Two folding propeller blades are held between a hub below and this part above. From the rotor's axis, on the hub's top face, M4 threads lie at ±19.5 mm and the blade pivots at ±40 mm; each pivot is a steel bush, 9.96 mm across with a 6.2 mm bore, that stands 1.5 mm above the face and must be located sideways, and an M6 button-head bolt is tightened through it to 8 N m. Each blade pulls outward with 2.1 kN at full thrust, up to half of it at this end of its bush, and a disc spring 20 mm across presses up round each pivot with 165 N; the part spins at up to 4,100 rpm in spray mist, so its two ends must balance, and we need 4,000 a year.

The blades pull against each other, so this part is mainly a tie. Half of 2.1 kN is 1,050 N. The least section, across a pivot hole, is about 57 mm², which gives 18 MPa.

The bolts ask for more. At 8 N m each clamps with roughly 8 / (0.2 x 0.006) = 6.7 kN on the end of its bush, about 170 MPa. That calls for 6061-T6 and not a plastic.

A spine 13 mm wide and 4.5 mm thick runs from pivot to pivot. It leaves 3 mm under the bolt's head after a recess, 10 mm across and 1.5 mm deep, has taken the bush. The recess fits within 0.04 mm, so the bush takes the shear and the bolt none.

Beside the spine the plate is only 2.5 mm thick. It is 26 mm wide at the pivots to back the springs' 20 mm edges, and is waisted to 15 mm in the middle to save weight. Milling from flat bar in two set-ups keeps the holes true and the two ends in balance. It is anodised.

The part in CadQuery (millimetres):

```python
"""Hub plate. A waisted plate with a raised spine."""

import cadquery as cq

CLEAR = {3: 3.4, 4: 4.5, 5: 5.5, 6: 6.6}  # clearance holes, ISO 273
PIVOT_R = 40
POST_X = 19.5
HUB_PLATE_W, HUB_PLATE_T, PLATE_RIM_T, PLATE_SPINE_W, PLATE_WAIST, PLATE_WAIST_R = 26, 4.5, 2.5, 13, 15, 30
BLADE_PIN_D = 10
SPIGOT_L = 1.5
BLADE_BOLT_HOLE_D = 6.4

spine = cq.Workplane("XY").slot2D(2 * PIVOT_R + PLATE_SPINE_W, PLATE_SPINE_W).extrude(HUB_PLATE_T)

plate = (
    cq.Workplane("XY")
    .slot2D(2 * PIVOT_R + HUB_PLATE_W, HUB_PLATE_W)
    .extrude(PLATE_RIM_T)
    .pushPoints([(0, s * (PLATE_WAIST / 2 + PLATE_WAIST_R)) for s in (1, -1)])
    .circle(PLATE_WAIST_R)
    .cutBlind(PLATE_RIM_T)
    .union(spine)
)

holes = ((POST_X, CLEAR[4], HUB_PLATE_T), (PIVOT_R, BLADE_BOLT_HOLE_D, HUB_PLATE_T), (PIVOT_R, BLADE_PIN_D, SPIGOT_L))
for x, d, depth in holes:
    plate = plate.cut(cq.Workplane("XY").pushPoints([(x, 0), (-x, 0)]).circle(d / 2).extrude(depth))

result = plate
```
